A headphone cup hangs on a hollow arm; this piece closes the arm's head side. Origin on the hinge pin axis; x outward, y up, z along the pin; mm.

- Arm: 32 wide, inner face of radius 90 about (−85.6, −5.1) down to 30° below x, then 25.5 straight and a round end.
- Band end at (5.8, 5.3): 32 wide, 8 deep, 2.5 corners.
- Hinge: 27 wide. Press its tabs (inner face x −0.3, y −21 to −29.5) outward.
- Two 3.6 arm bosses at z ±4.4 end at (−1, −24), rising 27° inwards, for 1.7 screws.
- The slider folds 80° inward about the pin. Loose pins, ending at |z| 11, must not escape.
- Pivot spring: 13.2 outside, 0.8 wire, 6 N, seated at (−13.7, −56.5), pushing outward 27° below x. The ball's rim stands 1.8 cupward of that seat.
- A 1.6 cable passes the spring's middle. So do two 3.6 posts of the arm, at z ±3.6, each with a rib 1 thick and 6.8 long across z.
- 100,000 a year; falls from 1 m.

Falls and a visible face call for PC-ABS, injection moulded and painted. The cover is a channel with 1.5 mm walls that continues the band's section and follows the arm to its round end.

Two 5.8 mm pillars stand on the hinge's tabs. The arm's bosses enter them with 0.3 mm of play on the diameter, and the screw heads pull on a 1.1 mm web, so the same two screws clamp cover, hinge and arm.

At the top a window 22.6 mm wide lets the slider fold. Its edges stand 0.3 mm beyond the pin ends and partly cover them, so a loose pin stays in.

The lower end needs no screw, because the pivot spring presses it on the arm with 6 N. The spring sits in a round recess, 13.8 mm across at its floor. An 11.6 mm hole clears the arm's posts and their ribs by 0.3 mm and leaves a 1.1 mm land under the wire, and a 3 mm slot across it gives the cable room to turn up the arm.

CAD program (FreeCAD, mm):

```python
"""Arm cover. Its origin lies at (-26.5, -50, 0) from the hinge pin's datum. Here z points outward, 27 degrees below
the datum's x; y points up the arm, and x along the datum's -z."""

import math
import FreeCAD as App
import Part
from FreeCAD import Vector

WIDTH, PLATE, DEPTH, CORNER, WALL = 32, 2, 8, 2.5, 1.5
TOP_Y, CROWN_R, SIDE_R = 89, 76, 128
PAD_ARC, CLAMP_ARC, COVER_ARC, SEAM_ARC = 49, 9.5, 25, 0.1
CLEAR_D = 2
RECESS_D = 3.5
BOSS_HOLE = 3.9
PILLAR_D = 5.8
WEB = 1.1
PIN_X = 77
PIN_Y = -5
HINGE_W = 22
CABLE_GAP = 3
TAB_X = -0.3
ARM_SCREW_X, ARM_SCREW_Y, ARM_SCREW_Z, ARM_BOSS_TOP, NOTCH_Y = 3.9, -26.5, 4.4, 5.6, -5
ARM_R, ARM_TURN, ARM_RUN = 92, 36.5, 25.5
ARM_COVER_R, ARM_COVER_RUN = 105, 23
PIVOT_Z = 16.5
COIL_D = 13.2
COIL_WIRE = 0.8
COIL_SEAT = 14.4
CUP_X, CUP_Y, CUP_LEAN = 50.5, -55, 27


def at(x, y, z=0, turn=0):
    """A placement at this point, turned about z."""
    return App.Placement(Vector(x, y, z), App.Rotation(Vector(0, 0, 1), turn))


def moved(shape, place):
    shape = shape.copy()
    shape.Placement = place * shape.Placement
    return shape


def along(radius, angle):
    """A step along an arc whose centre lies on -x."""
    return at(-radius, 0, turn=angle) * at(radius, 0)


def pair(place, z):
    return [at(0, 0, side * z) * place for side in (-1, 1)]


INWARD = App.Placement(Vector(0, 0, 0), App.Rotation(Vector(0, 1, 0), -90))
TOP = at(0, TOP_Y, turn=90)
CLAMP = TOP * along(CROWN_R, -PAD_ARC - CLAMP_ARC / 2)
COVER = CLAMP * along(CROWN_R, -CLAMP_ARC / 2) * along(SIDE_R, -COVER_ARC / 2)
SEAM = COVER * along(SIDE_R, -COVER_ARC / 2)
HINGE = at(PIN_X, PIN_Y)
CUP = at(CUP_X, CUP_Y, turn=-CUP_LEAN) * App.Placement(
    Vector(0, 0, 0), App.Rotation(Vector(0, 1, 0), 90)
)
ARM_COVER_TURN = 90 - PAD_ARC - CLAMP_ARC - COVER_ARC + CUP_LEAN
ARM_FACE = (
    CUP.inverse() * SEAM * along(ARM_COVER_R, -ARM_COVER_TURN) * at(-DEPTH, 0)
).Base.z
ARM_SCREWS = pair(
    at(ARM_SCREW_X, ARM_SCREW_Y, turn=-CUP_LEAN) * INWARD, ARM_SCREW_Z
)  # in the arm mould's line of draw
FLOOR = DEPTH - WALL


def section(depth0, half0, depth1, half1, radius=0):
    """A section across the band, with round corners at depth1."""
    corner, rim = Vector(-depth1, 0, half1), Vector(-depth0, 0, half0)
    low_corner, low_rim = Vector(-depth1, 0, -half1), Vector(-depth0, 0, -half0)
    if not radius:
        return Part.Face(Part.makePolygon([low_corner, corner, rim, low_rim, low_corner]))

    down = Vector(0, 0, -1)
    side = (rim - corner).normalize()
    half_angle = side.getAngle(down) / 2
    reach = radius / math.tan(half_angle)
    start = corner + down * reach
    middle = corner + (side + down).normalize() * (radius / math.sin(half_angle) - radius)
    end = corner + side * reach
    low_start, low_middle, low_end = [Vector(p.x, 0, -p.z) for p in (start, middle, end)]
    edges = [
        Part.LineSegment(low_start, start),
        Part.Arc(start, middle, end),
        Part.LineSegment(end, rim),
        Part.LineSegment(rim, low_rim),
        Part.LineSegment(low_rim, low_end),
        Part.Arc(low_end, low_middle, low_start),
    ]
    return Part.Face(Part.Wire([edge.toShape() for edge in edges]))


def strap(profile, radius, turn, run):
    """The arm's run from the seam: an arc, a straight and a round end."""
    half = profile.common(
        Part.makeBox(4 * WIDTH, 2, 2 * WIDTH, Vector(-2 * WIDTH, -1, 0))
    ).Faces[0]
    arc = profile.revolve(Vector(-radius, 0, 0), Vector(0, 0, 1), turn - 2 * SEAM_ARC)
    end = half.revolve(Vector(0, 0, 0), Vector(1, 0, 0), 180)
    end.translate(Vector(0, -run, 0))
    body = profile.extrude(Vector(0, -run, 0)).fuse(arc).fuse(end).removeSplitter()
    return moved(body, CUP.inverse() * SEAM * along(radius, -turn))


def peg(diameter, root, tip, draft=1):
    """A round boss or core pin along z, of this diameter at its tip."""
    length = abs(tip - root)
    return Part.makeCone(
        diameter / 2 + length * math.tan(math.radians(draft)),
        diameter / 2,
        length,
        Vector(0, 0, root),
        Vector(0, 0, tip - root),
    )


def screw_well(boss_top):
    """Through a cover's pillar: the room for the boss, the screw's hole and its head's recess."""
    return peg(BOSS_HOLE, 0, boss_top).multiFuse(
        [peg(CLEAR_D, DEPTH, 0, 0.2), peg(RECESS_D, DEPTH + 3, boss_top + WEB)]
    )


CHANNEL_SECTION = section(0, WIDTH / 2 - WALL + 0.1, FLOOR, WIDTH / 2 - WALL - 0.3, CORNER - WALL)


def under_arm():
    """All that lies inside the arm's inner face."""
    return strap(section(PLATE, WIDTH / 2 + 2, 2 * DEPTH, WIDTH / 2 + 2), ARM_R, ARM_TURN, ARM_RUN)


run, hinge = (ARM_COVER_R, ARM_COVER_TURN, ARM_COVER_RUN), CUP.inverse() * HINGE
screws = [hinge * place for place in ARM_SCREWS]

# they press the lower hinge on the arm
pillar = peg(PILLAR_D, DEPTH + 2, 1, 0.6)
outside = moved(Part.makeBox(100, 100, 20, Vector(-50, -50, 0)), hinge * at(TAB_X, 0) * INWARD)
pillars = (
    moved(pillar, screws[0])
    .fuse(moved(pillar, screws[1]))
    .common(outside)
    .common(strap(section(0, WIDTH / 2, DEPTH - WALL / 2, WIDTH / 2), *run))
)

cover = (
    strap(section(PLATE / 2, WIDTH / 2 + 0.05, DEPTH, WIDTH / 2 - 0.4, CORNER), *run)
    .cut(strap(CHANNEL_SECTION, *run))
    .common(under_arm())
    .fuse(pillars)
)
for place in screws:
    cover = cover.cut(moved(screw_well(ARM_BOSS_TOP), place))

# the knuckles' window, whose sides keep the pins in
window = Part.makeBox(
    HINGE_W + 0.6,
    12,
    20,
    (hinge * at(0, NOTCH_Y)).Base - Vector((HINGE_W + 0.6) / 2, 0, 10),
)
window = window.makeFillet(
    0.5, [e for e in window.Edges if abs(e.tangentAt(e.FirstParameter).z) > 0.99]
)

quarter = at(0, 0, turn=90)  # the round faces' seams fall in the cable's gap
cover = (
    cover.cut(window)
    .fuse(moved(peg(COIL_D + 3, ARM_FACE + WALL / 2, COIL_SEAT + 1), quarter))  # in this seat the pivot spring holds the cover's end on the arm
    .cut(moved(peg(COIL_D + 0.6, ARM_FACE - 1, COIL_SEAT), quarter))
    .cut(moved(Part.makeCylinder(COIL_D / 2 - COIL_WIRE, PIVOT_Z), quarter))
    .cut(
        Part.makeBox(
            CABLE_GAP, COIL_D + 4, PIVOT_Z, Vector(-CABLE_GAP / 2, -(COIL_D + 4) / 2, 0)
        )
    )
    .removeSplitter()
)

result = cover
Part.show(result)
```
